- Lower half of a drone's drop-out battery; it carries the cell and hangs in the belly. One hand must release it.
- Datum: x forward from the bay's rear wall, y from the centre line, z up from the belly's surface.
- Bay: 77.9 x 31.4 mm. In front, a recess 1 mm deep runs on to x 80.4 within y ±14.7.
- Each flank is open from x 24.3 to 50.2 at z 0, narrowing to 27.6 to 45.6 at z 12.1. Above, a lip's inner edge lies at y ±22.06, z 15.5, x 32.7 to 41.7; its top falls 20° outward. There are 3 mm free inboard of it, from x 31.6 to 42.8.
- Cell: 58 x 27 x 13 mm from x 7.5, z 2.1; it needs air.
- Upright board: x 68.1 to 69.1, y ±14.1, from z 1.
- Lid: meets at z 9.5; spigots 3.9 mm across, 1.5 long, and 1.7 mm screws at x 3.5 and 74.4, y ±12.2.
- Load: 23 N downward.
- 50,000 yearly.

Hanging 23 N on two lips and still letting go to a pinch calls for springy latches, so tray and latches are one ABS moulding.

Each latch is a leaf 1.25 mm thick that rises from a wing of the floor. Its barb overlaps the lip by 0.8 mm. The leaf is free for about 14.8 mm, so snapping in, which pushes at the barb, strains the root by 1.5 x 1.25 x 0.8 / 14.8² = 0.7 %, mild for ABS. To release it a thumb presses lower, some 5 mm above the floor, and strains the root by 3 x 1.25 x 0.8 / (5 x (3 x 14.8 - 5)) = 1.5 %. ABS bears about 1.8 % once, but only some 60 % of that, 1.1 %, when pressed at every change of battery, so the latches as drawn miss and may crack at the root. The tray must be moulded in polycarbonate instead, which bears about 4 % once and 2.4 % again and again, with the pilot holes for the lid's screws opened from 1.3 to 1.45 mm to suit it. The barb slopes 20° like the lip, so the load draws it further on. Three gussets inboard of each leaf, and ribs across the floor, carry the 11.5 N a side into the tray. Ribs on the outer face give grip.

A front tongue seats in the belly recess and sets the height. Rails hold the cell 1.1 mm off the floor, over ten air slots. Stops fix it lengthwise, and slots hold the board. The corner bosses have 4 mm sockets for the lid's spigots.

CAD program (FreeCAD, mm):

```python
"""Pack tray, in the craft's coordinates: the bay's rear wall is at x -58.2, the belly's surface at z 17.5."""

import math
import FreeCAD as App
import Part
from FreeCAD import Vector

WALL, DRAFT = 1, 1
BORE_DRAFT = 0.6
PILOT_D = 1.3
BELLY = 17.5
SEAM = 30
PACK_X, PACK_HALF, PACK_SEAM, PACK_TOP, PACK_LIP = (-58, 19.5), 15.5, 27, 36.5, 2.5
PACK_PLAY, PACK_SCREW_IN = 0.2, 3.3
LID_SPIGOT = (3.9, 1.5)  # under each of the lid's wells, they locate it on the tray: across, long
WING = [(-7.8, BELLY - 0.5), (-12.6, 29.6), (-30.6, 29.6), (-34, BELLY - 0.5)]  # the flank's notch for a latch
LATCH_FIELD = [(-10.3, BELLY - 1), (-13.6, 26.2), (-29.2, 26.2), (-31.5, BELLY - 1)]
WING_Y, LATCH_T, LATCH_X, LATCH_LEDGE, LATCH_BARB, LATCH_PLAY = 21.8, 1.25, (-26, -16), 33, 0.9, 0.3
BACK_HOOK = 20  # barb and ledge slope so that the pack's weight draws the barb further on
FLOOR_SLOT_PITCH, GUSSET_PITCH = 2.8, 5.6
CELL, CELL_PLAY = (-50.7, 7.3, 13.5, 19.6, 32.6), 0.6  # x from, to, half width, z from, to; play at each end
CONTACT_AT = (13.5, -3.6)
CONTACT_HALF = (2.6, 5.25)
BOARD_T = 1
PACK_BOARD_FACE = CONTACT_AT[0] - CONTACT_HALF[0]
SLOT_Y = 11.4


def tan(degrees):
    return math.tan(math.radians(degrees))


def rectangle(x0, x1, y0, y1, r=0):
    return [(x0, y0, r), (x1, y0, r), (x1, y1, r), (x0, y1, r)]


def outline(corners, z=0, inset=0):
    """A closed wire at height z through corners (x, y, radius), drawn in by inset."""
    if sum(a[0] * b[1] - a[1] * b[0] for a, b in zip(corners, [*corners[1:], corners[0]])) < 0:
        corners = corners[::-1]
    points, bends = [Vector(c[0], c[1], z) for c in corners], []
    for i, point in enumerate(points):
        a, b = (point - points[i - 1]).normalize(), (points[(i + 1) % len(points)] - point).normalize()
        turn = math.atan2(a.cross(b).z, a.dot(b))
        inward = (Vector(-a.y, a.x, 0) + Vector(-b.y, b.x, 0)).normalize()
        tip, side = point + inward * (inset / math.cos(turn / 2)), math.copysign(1, turn)
        r = max(corners[i][2] - side * inset, 0.2) if len(corners[i]) > 2 and corners[i][2] else 0
        reach = r * abs(math.tan(turn / 2))
        bends.append((tip - a * reach, tip + inward * (side * r * (1 / math.cos(turn / 2) - 1)), tip + b * reach, r))
    edges = []
    for (start, middle, end, r), following in zip(bends, [*bends[1:], bends[0]]):
        if r:
            edges.append(Part.Arc(start, middle, end).toShape())
        if (following[0] - end).Length > 1e-5:
            edges.append(Part.LineSegment(end, following[0]).toShape())
    return Part.Wire(edges)


def stepped(corners, levels):
    """A solid through one outline at several (z, inset)."""
    return Part.makeLoft([outline(corners, z, inset) for z, inset in sorted(levels)], True, True)


def prism(corners, z0, z1, inset=0, draft=DRAFT):
    """The outline at z0, leaning in by its draft toward z1."""
    if not draft:
        return Part.Face(outline(corners, z0, inset)).extrude(Vector(0, 0, z1 - z0))
    return stepped(corners, [(z0, inset), (z1, inset + abs(z1 - z0) * tan(draft))])


def block(x0, x1, y0, y1, z0, z1, draft=0, r=0):
    return prism(rectangle(x0, x1, y0, y1, r), z0, z1, draft=draft)


def turned(profile, x=0, y=0):
    """A solid of revolution about an upright axis, from (radius, z, corner radius)."""
    face = Part.Face(outline(profile)).rotated(Vector(0, 0, 0), Vector(1, 0, 0), 90)
    return face.revolve(Vector(0, 0, 0), Vector(0, 0, 1), 360).translated(Vector(x, y, 0))


def side_view(corners, y0, y1, inset=0):
    """An outline in x and z, drawn out from y0 to y1."""
    return prism(corners, -y0, -y1, inset, 0).rotated(Vector(0, 0, 0), Vector(1, 0, 0), 90)


def front_view(corners, x0, x1, inset=0):
    """An outline in y and z, drawn out from x0 to x1."""
    return prism(corners, x0, x1, inset, 0).rotated(Vector(0, 0, 0), Vector(1, 1, 1), 120)


def pair(shape):
    """A shape and its mirror image on the other side."""
    return [shape, shape.mirror(Vector(0, 0, 0), Vector(0, 1, 0))]


def both(*places):
    """Each place (x, y, ...) on the left and on the right."""
    return [(p[0], side * p[1], *p[2:]) for p in places for side in ((1, -1) if p[1] else (1,))]


def pilot(x, y, mouth, end):
    """A hole for a thread-forming screw, with its lead-in."""
    way, r = math.copysign(1, end - mouth), PILOT_D / 2
    taper = abs(end - mouth) * tan(BORE_DRAFT) if abs(end - mouth) > 4 * PILOT_D else 0
    return turned([(0, mouth), (r + 0.25, mouth), (r + taper / 3, mouth + way * 0.3), (r - taper * 2 / 3, end), (0, end)], x, y)


def pack_plan(r=2):
    return rectangle(*PACK_X, -PACK_HALF, PACK_HALF, r)


def pack_screws():
    return both(*((x, PACK_HALF - PACK_SCREW_IN) for x in (PACK_X[0] + PACK_SCREW_IN, PACK_X[1] - PACK_SCREW_IN)))


def latch_front(depth):
    """All that lies outside the latch's face, from depth inside it."""
    (y0, z0), (y1, z1) = latch_section()[1:3]
    return front_view([(y0 - depth - (y1 - y0) / (z1 - z0), z0 - 1), (40, z0 - 1), (40, z1 + 0.15), (y1 - depth, z1 + 0.15)], -40, 0)


def latch_section():
    """The latch across y and z: a leaf that leans out by its draft, with a hooked barb and its lead-in."""
    lean = (LATCH_LEDGE - BELLY) * tan(BORE_DRAFT)
    out, catch = WING_Y + lean, LATCH_LEDGE + LATCH_PLAY + 0.1 * tan(BACK_HOOK)
    tip, top = out + LATCH_BARB, catch + 2.9
    return [(WING_Y - LATCH_T, BELLY), (WING_Y, BELLY), (out, catch), (tip, catch - LATCH_BARB * tan(BACK_HOOK)), (tip, catch + 0.3), (out - 0.3, top), (out - LATCH_T + 0.2, top)]


def lid_spigot(x, y, play=0):
    d, length = LID_SPIGOT
    return turned([(0, PACK_SEAM + 0.1), ((d + play) / 2, PACK_SEAM + 0.1), ((d + play) / 2 - 0.03, PACK_SEAM - length + 0.4), ((d + play) / 2 - 0.25, PACK_SEAM - length - play), (0, PACK_SEAM - length - play)], x, y)


floor, (low, high) = BELLY + WALL, LATCH_X
tongue = [(high, WING[1][1] - 1), (high - 0.2, PACK_TOP), (low + 0.2, PACK_TOP), (low, WING[1][1] - 1)]
tray = prism(pack_plan(), BELLY, PACK_SEAM, draft=BORE_DRAFT)
tray = tray.fuse(block(PACK_X[1] - 3, PACK_X[1] + PACK_LIP, -PACK_HALF + 1, PACK_HALF - 1, BELLY, floor, r=1)).removeSplitter()

# Each latch: a leaf on a wing of the floor, with a ribbed field for the thumb and a barbed tongue
wing = side_view(WING, PACK_HALF - 1, WING_Y + 2, PACK_PLAY + 0.1)
tray = tray.multiFuse(pair(wing.common(block(-40, 0, 0, WING_Y - 0.3, BELLY, floor)))).removeSplitter()
leaf = front_view(latch_section(), -40, 0).common(wing.fuse(side_view(tongue, PACK_HALF, 30)))
tray = tray.multiFuse(pair(leaf)).removeSplitter()
ribs = [block(x - 0.5, x + 0.5, 0, 30, SEAM, BELLY - 2, BORE_DRAFT) for x in (sum(LATCH_X) / 2 + 1.8 * k for k in range(-2, 3))]
tray = tray.cut(pair(side_view(LATCH_FIELD, 0, 30).common(latch_front(0.3)).cut(ribs)))
tray = tray.cut(prism(pack_plan(), PACK_SEAM + 0.5, floor, WALL + 0.05, BORE_DRAFT)).removeSplitter()

# Three gussets inboard of each leaf, and ribs from them across the floor, carry the pack's weight
gusset = [(PACK_HALF - 0.7, floor - 0.2), (WING_Y - LATCH_T, floor - 0.2), (WING_Y - LATCH_T, floor), (PACK_HALF - 0.7, PACK_SEAM - 0.1)]
for x in (sum(LATCH_X) / 2 + GUSSET_PITCH * k for k in (-1, 0, 1)):
    web = front_view(gusset, x - 1, x + 1).common(block(x - 0.55, x + 0.55, 0, 30, floor - 0.2, PACK_SEAM, BORE_DRAFT))
    tray = tray.multiFuse(pair(web)).removeSplitter()
    tray = tray.fuse(block(x - 0.5, x + 0.5, 0.8 - PACK_HALF, PACK_HALF - 0.8, floor - 0.2, CELL[3])).removeSplitter()

# Bosses; the cell's rails, and its stops, which keep it clear of the lid's wells; the slots for the board
corners = [rectangle(x - 3, x + 9, y - 3, y + 9, 3) if x > 0 else rectangle(x - 9, x + 3, y - 3, y + 9, 3) for x, y in pack_screws() if y > 0]
within = prism(pack_plan(), BELLY, SEAM, WALL / 2, 0)
tray = tray.multiFuse([half for corner in corners for half in pair(prism(corner, PACK_SEAM, floor - 0.2, draft=-BORE_DRAFT).common(within))]).removeSplitter()
tray = tray.multiFuse(pair(block(CELL[0] + 2, CELL[1] - 2, 11.5, 12.5, floor - 0.2, CELL[3]))).removeSplitter()
rear, front, back, side = CELL[0] - CELL_PLAY, CELL[1] + CELL_PLAY, PACK_BOARD_FACE - BOARD_T, PACK_HALF - 0.7
stops = [(PACK_X[0] + 0.7, rear, 5, 6.1), (front, back - 0.02, SLOT_Y, side), (PACK_BOARD_FACE + 0.02, PACK_BOARD_FACE + 1.15, SLOT_Y, side)]
tray = tray.multiFuse([half for stop in stops for half in pair(block(*stop, floor - 0.2, PACK_SEAM - 0.1, BORE_DRAFT))]).removeSplitter()
tray = tray.cut([pilot(x, y, PACK_SEAM - LID_SPIGOT[1] - 0.1, floor + 1) for x, y in pack_screws()] + [lid_spigot(x, y, 0.1) for x, y in pack_screws()])

# Slots through the floor, 20 long and 1.2 wide
r, reach, z = 0.6, 10 - 0.6, BELLY - 1
slot = Part.Face(Part.Wire([
    Part.LineSegment(Vector(r, -reach, z), Vector(r, reach, z)).toShape(),
    Part.Arc(Vector(r, reach, z), Vector(0, reach + r, z), Vector(-r, reach, z)).toShape(),
    Part.LineSegment(Vector(-r, reach, z), Vector(-r, -reach, z)).toShape(),
    Part.Arc(Vector(-r, -reach, z), Vector(0, -reach - r, z), Vector(r, -reach, z)).toShape(),
])).extrude(Vector(0, 0, WALL + 1.5))
tray = tray.cut([slot.translated(Vector(sum(LATCH_X) / 2 + FLOOR_SLOT_PITCH * (k - 4.5), 0, 0)) for k in range(10)])

result = tray.removeSplitter()
Part.show(result)
```
